Shaft of a servo motor: 12 Nm peak, 2000 rpm, 300 N sideways at z −20. Datum: the motor's mounting face, z rearward. All keys at 0°.

- z −40 to 0: coupling end 19 k6 with square shoulder, key 6 x 6 x 32 centred, M6 centre thread; a cone screw bears at z −22, 180°
- 1 to 8: seal for 22 mm
- 13.5 to 25.5: 25 mm bearing, held by a 0.3 shim and 1.2 circlip ahead of it
- 27 to 53: fixed brake body, bore 30
- 57.35 to 73.35: brake hub, bore 29, from the front; key 6 x 6 x 14 centred
- 83 to 183: rotor core between two 8 mm plates, bore 25, from the rear; the core has two opposite tabs, 5.9 x 1.8
- 196 to 207: 15 mm bearing
- 217 to 243: feedback rotor, bore 12, key 4 x 4 x 10 at z 227; then washer and M10 nut, 13.4 long
- 2000 a year

Parts come on from both ends, so the diameters rise toward one collar, 33 across, between brake hub and core. From the front they go 19, 22, 25, 28.5 and 29; from the rear 10, 12, 15, 20 and 25. The front bearing passes clear over the seal's track, which therefore stays unscratched. Untreated C45 would be too soft for the track: it has about 200 HB, and a lip seal needs at least 45 HRC, or it wears a groove and leaks. So I have the track induction-hardened to 50 to 55 HRC from z 1 to 8, about 1 mm deep. This comes before track and seats are ground, so that grinding also takes out any distortion.

I turn it from C45 in a collet with a tailstock, and grind the seats. Strength is ample: between the 3.5 deep end keyway and the dimple opposite, a 13 mm circle remains round the 5 mm drilling for the M6 thread, and 12 Nm gives 28 MPa there.

The shoulder behind the front bearing is 28.5. It supports the inner ring and still clears the brake's 30 bore. Hub and core seats are 0.04 and 0.05 over size for a press fit, each with a tapered lead-in. The core has two opposite keyways, so they add no unbalance. They run out past the rear plate's seat, so the tabs can enter. A 5 mm conical dimple takes the cone screw.

CAD program (build123d, mm):

```python
"""Shaft."""

import functools
import math
from build123d import *

PITCH = {3: 0.5, 4: 0.7, 5: 0.8, 6: 1, 10: 1.5, 20: 1.5}
TAP_DRILL = {3: 2.5, 4: 3.3, 5: 4.2, 6: 5, 20: 18.5}
DRILL_POINT = 118
LEAD_IN = 0.5
ROOT_R = 0.4
COLLAR_END = 17
HOUSING_L = 190
REGISTER_L = 6.5
FLANGE_END, HOUSING_END = COLLAR_END + REGISTER_L, COLLAR_END + HOUSING_L
RESOLVER_SEAT_Z = 10
SHEET_T, SHEETS, STACK_Z = 0.5, 168, 91
STACK_L = SHEET_T * SHEETS
STACK_END = STACK_Z + STACK_L
CORE_BORE = 25
CORE_PRESS = 0.05
TAB_W = 6
TAB_H = 1.8
END_PLATE_T = 8
FRONT_BEARING, FRONT_BEARING_Z = (25, 47, 12, 32), 13.5  # 6005
REAR_BEARING = (15, 35, 11, 21.4)  # 6202
FRONT_BEARING_END, REAR_BEARING_Z = FRONT_BEARING_Z + FRONT_BEARING[2], HOUSING_END - REAR_BEARING[2]
JOURNAL_FIT = 0.01
CIRCLIP_T, CIRCLIP_GROOVE_D, CIRCLIP_GROOVE_W = 1.2, 23.9, 1.3  # DIN 471 25 x 1.2
SHIM_T = 0.3
CIRCLIP_Z = FRONT_BEARING_Z - SHIM_T - CIRCLIP_T
RETAINER_T = 5.5
RETAINER_GAP = 0.2
RETAINER_Z = FLANGE_END + RETAINER_GAP
BRAKE_L = 23
BRAKE_GAP, ARMATURE_T, LEAF_T = 0.25, 4, 0.4
BRAKE_SHIM = (4.1, 8, 0.5)  # DIN 988 under the magnet body, chosen from 0.1 to 0.9 in steps of 0.05 to set the gap
HUB_L = 16
HUB_BORE = 29
HUB_PRESS = 0.04
BRAKE_Z = RETAINER_Z + RETAINER_T + BRAKE_SHIM[2]
ARMATURE_Z = BRAKE_Z + BRAKE_L + BRAKE_GAP
HUB_Z = ARMATURE_Z + ARMATURE_T + LEAF_T
HUB_END = HUB_Z + HUB_L
RESOLVER_L = 26
RESOLVER_BORE = 12
RESOLVER_Z = HOUSING_END + RESOLVER_SEAT_Z
SHAFT_END_D = 19
SHAFT_END_L = 40
KEY_W, KEY_SINK, KEY_L, KEY_Z = 6, 3.5, 32, -20
END_THREAD, END_THREAD_L, END_BORE_D, END_BORE_L, END_CENTRE_D = 6, 16, 6.4, 5, 9.6
TRACK_D, JOURNAL_Z = 22, 9  # the seal's track, induction-hardened to 50 to 55 HRC from z 1 to 8, then plunge-ground; bearing, circlip and brake pass clear over it
SHOULDER_D, COLLAR_D, NECK_D, PRESS_LEAD = 28.5, 33, 20, 2  # shoulder and neck are the bearings' abutments to DIN 5418
HUB_KEY_L = 14
RESOLVER_KEY_W = 4
RESOLVER_KEY_L = 10
RESOLVER_KEY_SINK = 2.5
TAIL_THREAD, TAIL_L, TAIL_RELIEF_D, TAIL_RELIEF_W = 10, 18.5, 7.7, 3
CENTRE_D = 4
HUB_KEY_Z, RESOLVER_KEY_Z = HUB_Z + HUB_L / 2, RESOLVER_Z + RESOLVER_KEY_L
CORE_SEAT_Z, CORE_END = STACK_Z - END_PLATE_T, STACK_END + END_PLATE_T
TAIL_Z = RESOLVER_Z + RESOLVER_L - TAIL_RELIEF_W
SHAFT_TAIL = TAIL_Z + TAIL_L
SET_SCREW_Z = 22
CONE_SCREW_ANGLE = 180
DIMPLE_D = 5
BOTTOM = (Align.CENTER, Align.CENTER, Align.MIN)


def slope(degrees):
    return math.tan(math.radians(degrees))


def polar(radius, degrees):
    return radius * math.cos(math.radians(degrees)), radius * math.sin(math.radians(degrees))


def outline(*corners, on=Plane.XY):
    """A closed sketch. A corner's third number rounds it; a negative one chamfers it."""
    with BuildSketch(on) as sketch:
        Polygon(*[corner[:2] for corner in corners], align=None)
        for x, y, size in (corner for corner in corners if len(corner) == 3):
            vertex = sketch.vertices().sort_by_distance((x, y, 0))[0]
            if size > 0:
                fillet(vertex, size)
            else:
                chamfer(vertex, -size)
    return sketch.sketch


def section(*corners):
    """Half of a round piece's section, in (radius, z)."""
    return outline(*corners, on=Plane.XZ)


def ring_section(outside, inside, start, end, edge=0):
    return section(*[(d / 2, z, -edge) if edge else (d / 2, z) for d, z in ((inside, start), (outside, start), (outside, end), (inside, end))])


def drill_depth(d, thread_l):
    return thread_l + 3 * PITCH[d]


@functools.cache
def blind_hole(d, depth, tip_d=None):
    """A drilled hole down from z = 0; with tip_d, a thread of diameter d over its tap drill."""
    r = (tip_d or d) / 2
    floor = drill_depth(d, depth) if tip_d else depth
    step = [(d / 2, -depth), (r, -depth)] if tip_d else []
    with BuildPart() as hole:
        revolve(section((0, 0), (d / 2, 0), *step, (r, -floor), (0, -floor - r / slope(DRILL_POINT / 2))), Axis.Z)
    return hole.part


def tapped_hole(d, depth):
    return blind_hole(d, depth, TAP_DRILL[d])


def facing_back(z):
    """The face at z that looks toward -z."""
    return Plane((0, 0, z), x_dir=(1, 0, 0), z_dir=(0, 0, -1))


def across(z, degrees):
    """A plane whose normal crosses the axis at z."""
    return Plane((0, 0, z), x_dir=(0, 0, 1), z_dir=(*polar(1, degrees), 0))


END_SEAT_D, FRONT_JOURNAL, REAR_JOURNAL = SHAFT_END_D + JOURNAL_FIT, FRONT_BEARING[0] + JOURNAL_FIT, REAR_BEARING[0] + JOURNAL_FIT
HUB_SEAT_D, CORE_SEAT_D, RESOLVER_SEAT_D = HUB_BORE + HUB_PRESS, CORE_BORE + CORE_PRESS, RESOLVER_BORE - 0.02
SHAFT_FRONT = [(END_SEAT_D / 2, -SHAFT_END_L, -1), (END_SEAT_D / 2, 0, ROOT_R), (TRACK_D / 2 - 0.3, 0), (TRACK_D / 2, 1),
               (TRACK_D / 2, JOURNAL_Z, ROOT_R), (FRONT_JOURNAL / 2, JOURNAL_Z, -LEAD_IN), (FRONT_JOURNAL / 2, FRONT_BEARING_END, ROOT_R),
               (SHOULDER_D / 2, FRONT_BEARING_END), (SHOULDER_D / 2, HUB_Z - PRESS_LEAD), (HUB_SEAT_D / 2, HUB_Z),
               (HUB_SEAT_D / 2, HUB_END, ROOT_R), (COLLAR_D / 2, HUB_END, -LEAD_IN)]
SHAFT_REAR = [(COLLAR_D / 2, CORE_SEAT_Z, -LEAD_IN), (CORE_SEAT_D / 2, CORE_SEAT_Z, ROOT_R), (CORE_SEAT_D / 2, CORE_END),
              (CORE_SEAT_D / 2 - LEAD_IN, CORE_END + PRESS_LEAD), (NECK_D / 2, CORE_END + PRESS_LEAD, 1),
              (NECK_D / 2, REAR_BEARING_Z, -0.3), (REAR_JOURNAL / 2, REAR_BEARING_Z, ROOT_R), (REAR_JOURNAL / 2, RESOLVER_Z, -0.3),
              (RESOLVER_SEAT_D / 2, RESOLVER_Z, ROOT_R), (RESOLVER_SEAT_D / 2, TAIL_Z, -0.3)]
SHAFT_THREAD = [(TAIL_RELIEF_D / 2, TAIL_Z), (TAIL_RELIEF_D / 2, TAIL_Z + TAIL_RELIEF_W), (TAIL_THREAD / 2, TAIL_Z + TAIL_RELIEF_W), (TAIL_THREAD / 2, SHAFT_TAIL, -1)]
CENTRE_DEPTH = CENTRE_D / 2 / slope(30)
END_CENTRE = [(END_BORE_D / 2, END_BORE_L - SHAFT_END_L), (END_BORE_D / 2, (END_CENTRE_D - END_BORE_D) / 2 / slope(30) - SHAFT_END_L), (END_CENTRE_D / 2, -SHAFT_END_L)]
CORE_KEYWAY_START, CORE_KEYWAY_END = STACK_Z - TAB_W / 2 - 0.5, CORE_END + PRESS_LEAD + TAB_W / 2 + 0.5
CORE_KEYWAY = (CORE_BORE, TAB_H + 0.4, (CORE_KEYWAY_START + CORE_KEYWAY_END) / 2, CORE_KEYWAY_END - CORE_KEYWAY_START, TAB_W)
KEYWAYS = {"sleeve": (SHAFT_END_D, KEY_SINK, KEY_Z, KEY_L, KEY_W),  # seat, depth, middle, length, width
           "brake hub": (HUB_BORE, KEY_SINK, HUB_KEY_Z, HUB_KEY_L, KEY_W),
           "rotor core": CORE_KEYWAY,
           "resolver": (RESOLVER_BORE, RESOLVER_KEY_SINK, RESOLVER_KEY_Z, RESOLVER_KEY_L, RESOLVER_KEY_W)}
DIMPLE_FLOOR = (SHAFT_END_D - DIMPLE_D) / 2

with BuildPart() as shaft:
    revolve(section((0, END_BORE_L - SHAFT_END_L + END_BORE_D / 2 / slope(DRILL_POINT / 2)), *END_CENTRE, *SHAFT_FRONT, *SHAFT_REAR, *SHAFT_THREAD,
                    (CENTRE_D / 2, SHAFT_TAIL), (0, SHAFT_TAIL - CENTRE_DEPTH)), Axis.Z)
    with Locations(facing_back(-SHAFT_END_L)):
        add(tapped_hole(END_THREAD, END_THREAD_L), mode=Mode.SUBTRACT)
    revolve(ring_section(COLLAR_D, CIRCLIP_GROOVE_D, CIRCLIP_Z, CIRCLIP_Z + CIRCLIP_GROOVE_W), Axis.Z, mode=Mode.SUBTRACT)
    for angle, keyways in ((0, KEYWAYS.values()), (180, [CORE_KEYWAY])):
        for seat_d, depth, middle, length, width in keyways:
            with BuildSketch(across(middle, angle).offset(seat_d / 2 - depth)):
                SlotOverall(length, width)
            extrude(amount=KEY_W, mode=Mode.SUBTRACT)
    with Locations(across(-SET_SCREW_Z, CONE_SCREW_ANGLE).offset(DIMPLE_FLOOR)):
        Cone(0, DIMPLE_D, DIMPLE_D, align=BOTTOM, mode=Mode.SUBTRACT)

result = shaft.part
```
